- Closes most of the front of a field rover's body against dust, stones and hands. It carries nothing.
- Datum: the lower left screw, seen from inside the body. Four M4 threads sit flush in the frame's front face, at 0 and 327.5 mm across and at 0 and 168 mm up.
- Frame tubes, 25 mm wide, run along the top, the bottom and the left edge, centred on the screws. The opening between top and bottom tubes is 143 mm high.
- To the left, a side panel's inner face is 12.5 mm from the datum.
- To the right, a thicker plate begins 12.5 mm beyond the right-hand screws.
- Above, the lid's underside is 12.5 mm over the upper screws. Below, the floor's underside is 14.5 mm under the datum; cover the floor's edge.
- A hand may lean on it with 100 N.
- Outdoor use; one a year.

This is a flat cover, so the only real question is thickness. I take a strip as wide as the 143 mm opening. In 2 mm sheet, 100 N in its middle gives 38 MPa and bends it about 0.9 mm. In 1 mm sheet it would give way eight times as far, over 7 mm, and feel like a tin lid.

5052 stands the weather and takes powder coat well. It is laser-cut to 352 x 195 mm, with no bends, because the frame already stiffens three edges. The outline meets side panel and lid, covers the floor's edge, and stops 0.5 mm short of the plate on the right, so that the two can be fitted in any order. No tube stands behind that slit, and left open it lets dust in over the 143 mm between top and bottom tubes. So once panel and plate are both screwed on, a 4 mm bead of neutral-cure silicone, which doesn't attack aluminium, closes it from outside, along the plate's whole edge. To take either off, the bead is cut, and a new one is laid afterwards.

The four holes are 4.5 mm, which lets the panel shift a little on a welded frame. Its cut edges are broken by 0.3 mm before coating, as powder pulls thin on a sharp edge.

The part in OpenSCAD (millimetres):

```openscad
// Front panel, seen from inside the body: x to the right, y up. The datum screw is at (-227.5, -70.5).
// The outer face is z = 0, and z runs into the body. The broken edges are drawn square.

$fn = 96;

BODY_HALF = 242;
BODY_BOTTOM = -85;
BODY_TOP = 112;
SKIN = 2;
TUBE = 25;
FRAME_HALF = BODY_HALF - SKIN;
FRAME_BOTTOM = BODY_BOTTOM + SKIN;
FRAME_TOP = BODY_TOP - SKIN;
POST_Y = FRAME_HALF - TUBE / 2;
RAIL_Z = [FRAME_BOTTOM + TUBE / 2, FRAME_TOP - TUBE / 2];
CROSS_SCREW_Y = 100;
FRONT_PANEL_END = 112;  // 0.5 short of the plate; a bead of silicone closes the slit
CLEARANCE = 4.5;  // M4

module circles(points, d) {
    for (p = points)
        translate(p)
            circle(d = d);
}

module span(x0, x1, y0, y1) {
    translate([x0, y0])
        square([x1 - x0, y1 - y0]);
}

FRONT_SCREWS = [for (y = [-POST_Y, CROSS_SCREW_Y], z = RAIL_Z) [y, z]];

linear_extrude(height = SKIN)
    difference() {
        span(-FRAME_HALF, FRONT_PANEL_END, BODY_BOTTOM, FRAME_TOP);
        circles(FRONT_SCREWS, CLEARANCE);
    }
```
